A breaker's toggle has two pairs of links that meet at a knee, and this pin is the knee's hinge. Two tension springs also pull on it to snap the toggle over. Positions count from the pin's middle.

- Stay fixed in the upper links, whose holes of 3.96 mm stand 1.85 mm to each side.
- The lower links turn on it, at 3.45 mm to each side, in holes of 4.07 mm. All links are 1.5 mm thick.
- The springs' hooks, of 1.8 mm wire, pull at 8.3 mm to each side with up to 170 N each, and must not wander.
- The knee swings between side plates 26 mm apart.
- The pin must not wear under the links or hooks.
- 20,000 a year.

Links and hard spring wire both rub on this pin, so it needs a hard skin over a tough core. I use case-hardening steel, headed from wire, hardened to a depth of 0.35 mm and ground to 4 mm for the press fit.

If the upper links alone carried the springs, the moment would be 170 × (8.3 - 1.85) = 1,097 N mm, and the stress 1,097 / 6.28 = 175 MPa. That leaves ample reserve.

Two grooves, 2 mm wide and 0.3 mm deep, keep the hooks in place. They are rolled, not cut, and shallow because the pin is loaded there: at a groove's inner edge the moment is only about 170 N mm, or 44 MPa.

The pin is 24 mm long. That leaves 2.7 mm outside each groove and 1 mm to each side plate. Small chamfers lead it into the links.

The model, in OpenSCAD:

```openscad
// Knee pin. The operating springs hook into its grooves.

$fn = 96;

SIDES = [-1, 1];
PIVOT_D = 4;
SPRING_X = 8.3;
KNEE_PIN_L = 24;
KNEE_GROOVE_D = 3.4;
KNEE_GROOVE_W = 2;
CHAMFER = PIVOT_D / 10;
eps = 0.01;

module chamfered_pin() {
    r = PIVOT_D / 2;
    h = KNEE_PIN_L / 2;
    rotate_extrude()
        polygon([
            [0, -h],
            [r - CHAMFER, -h],
            [r, -h + CHAMFER],
            [r, h - CHAMFER],
            [r - CHAMFER, h],
            [0, h]
        ]);
}

module groove() {
    rotate_extrude()
        translate([KNEE_GROOVE_D / 2, -KNEE_GROOVE_W / 2])
            square([(PIVOT_D - KNEE_GROOVE_D) / 2 + eps, KNEE_GROOVE_W]);
}

difference() {
    chamfered_pin();
    for (s = SIDES)
        translate([0, 0, s * SPRING_X])
            groove();
}
```
